Motor wires at 48 V and an encoder cable lie in channels in the underside of a linear motor stage, and a removable cover has to close them; it bears only the light push of the wires, in room air. It sits in a recess 2 mm deep, given here in mm as seen from above, with y = 0 on the line of two M2 threads at x = -34 and x = 30: a strip from x = -38.5 to the body's open end at 48.8 and from y = -8.05 to 7.35, with 3.5 corners, then a branch x ±7.7 wide that leads to a field x ±14.2, y = 17.1 to 24.5. Along the branch the ledge is only 0.7 wide, and since the stage bolts down on a flat plate, nothing may stand out of the recess. Plan for 400 a year.

A flat plate does this job, so the lid is laser-cut from 1.9 mm stainless 316 sheet and blackened. In the 2 mm recess it lies 0.1 below the surface.

The two M2 screws are countersunk to keep their heads inside the recess too. A sink from 4.5 mm down to the 2.4 mm hole is 1.05 deep, which would cut right through 1 mm sheet; here 0.85 mm of straight hole is left under it.

The outline is 0.35 mm smaller than the recess all round. That lets it drop in freely and still leaves 0.35 mm resting on the narrow ledge along the branch. At the cable end it stops at x = 48.15, inside the end of the body. Strip, branch and field are one piece, so two screws open the channels together.

CAD program (FreeCAD, mm):

```python
"""Bay lid. Outer face up, so y runs against the brief's y, and the line of the two screws is at y = 44.8."""

import FreeCAD as App
import Part
from FreeCAD import Vector

POCKET_R, SLOT_W, SLOT_R = 3.5, 5.5, 2.5
SHEET = 1.9
M2_CLEAR, M2_SINK = 2.4, 4.5
SIDES = (1, -1)
TERMINAL_Y = -24
BAY_Y = -44.8
LID_LEDGE = 0.7
LID_PLAY = 0.35
LID_XS = (-34, 30)
DUCT_W = 14
TERMINAL_WINDOW = (27, 6)
CLAMP_X = 42.5
CLAMP_SIZE = (12, 14)
MOTOR_CABLE_Y, ENCODER_CABLE_Y = [BAY_Y + s * 4.6 for s in SIDES]


def patch(x0, x1, y0, y1, radius):
    box = Part.makeBox(x1 - x0, y1 - y0, SHEET, Vector(x0, y0, 0))
    corners = [e for e in box.Edges if e.BoundBox.ZLength > SHEET / 2]
    return box.makeFillet(radius, corners)


def terminal_window(grow):
    x, y = [size / 2 + grow for size in TERMINAL_WINDOW]
    return patch(-x, x, TERMINAL_Y - y, TERMINAL_Y + y, SLOT_R + grow)


def duct_plan(grow):
    """The branch and the field at its end."""
    duct = patch(-DUCT_W / 2 - grow, DUCT_W / 2 + grow, BAY_Y, TERMINAL_Y, SLOT_R)
    return duct.fuse(terminal_window(grow))


def lid_plan(end, play):
    y0, y1 = ENCODER_CABLE_Y - SLOT_W / 2 - LID_LEDGE, MOTOR_CABLE_Y + SLOT_W / 2
    lid = patch(LID_XS[0] - 4.5 + play, end - play, y0 + play, y1 - play, POCKET_R - play)
    return lid.fuse(duct_plan(LID_LEDGE - play)).removeSplitter()


def sunk_plate(plate, holes):
    """A piece of sheet, countersunk from above for M2 screws."""
    depth = (M2_SINK - M2_CLEAR) / 2  # 90 degree countersink
    for x, y in holes:
        plate = plate.cut(Part.makeCylinder(M2_CLEAR / 2, SHEET + 2, Vector(x, y, -1)))
        plate = plate.cut(Part.makeCone(M2_CLEAR / 2, M2_SINK / 2, depth, Vector(x, y, SHEET - depth)))
    return plate


plan = lid_plan(CLAMP_X + CLAMP_SIZE[0] / 2, LID_PLAY)
plan = plan.mirror(Vector(0, 0, 0), Vector(0, 1, 0))

result = sunk_plate(plan, [(x, -BAY_Y) for x in LID_XS])
Part.show(result)
```
